The lid of our machine is a 1.5 mm steel shell, 214 mm wide inside, with two friction hinges on its rear wall. Each gives 3 N m, and the thin wall would dish under that. Please design the stiffener that goes inside the wall and takes the torque out to the lid's welded side walls.

Datum: middle of the lid, at its lower edge. The hinges' M6 countersunk screws come in from outside at x = ±47 and ±83, all 16.5 mm up, and reach 7.5 mm past the wall. A steel stop, 14 mm tall and 8 wide, gets welded to your piece through the wall at x = 0, centred at the same height. Someone leaning on the open lid puts 13 N m through that stop. The lid's inner frame fills the lowest 1.5 mm. We build 300 machines a year.

The job is torsion over a short span, so a plain flat bar does it: S235, 20 x 8 mm, sawn to 214 mm so that both ends meet the side walls and can be welded to them.

The worst case is the stop. Its 13 N m splits between the two ends, and 6.5 N m over 0.258 x 20 x 8² mm³ gives about 20 MPa. A hinge's 3 N m adds about 9 MPa.

The stop also bends the bar. It bears about 23.5 mm from the hinge pins, so 13 N m makes a push of about 553 N, which the hinges hold 65 mm to either side. Its 424 N across the thickness give 212 x 65 / (20 x 8² / 6), about 65 MPa, and its 356 N upward give 178 x 65 / (8 x 20² / 6), about 22 MPa. Together that is about 86 MPa at a corner, the highest stress in the bar, and S235 yields at 235 MPa.

The 8 mm thickness also takes the full 7.5 mm of the screws in four tapped M6 holes on the centre line, so no loose nuts are needed inside the lid. The 20 mm height leaves 3 mm above and below the 14 mm stop for its weld.

CAD program (build123d, mm):

```python
"""Lid bar. The origin is 16.5 mm above the brief's datum, on the inner face of the rear wall; y points up and z into the lid."""

from math import radians, tan
from build123d import *

T = 1.5
BASE_T = 8
LID_W = 217
HINGE_X = 65
HINGE_PITCH = 36
HINGE_BAR_W = 20
DOWN = (Align.CENTER, Align.CENTER, Align.MAX)


def pairs(*points):
    """Each point and its mirror image across x = 0."""
    return [(side * x, *rest) for x, *rest in points for side in (-1, 1)]


HINGE_SCREWS = [x for x, in pairs((HINGE_X - HINGE_PITCH / 2,), (HINGE_X + HINGE_PITCH / 2,))]


def holes(places, d, depth=2 * T):
    """Holes in the open part; each goes down its place's z."""
    with Locations(*places):
        Cylinder(d / 2, depth, align=DOWN, mode=Mode.SUBTRACT)


length = LID_W - 2 * T
bevel = 0

with BuildPart() as bar:
    with BuildSketch(Plane.XZ):
        Polygon(*pairs((length / 2 - BASE_T * tan(radians(bevel)), 0)), *pairs((-length / 2, BASE_T)), align=None)
    extrude(amount=HINGE_BAR_W / 2, both=True)
    holes([(x, 0, BASE_T) for x in HINGE_SCREWS], 6, BASE_T)

result = bar.part
```
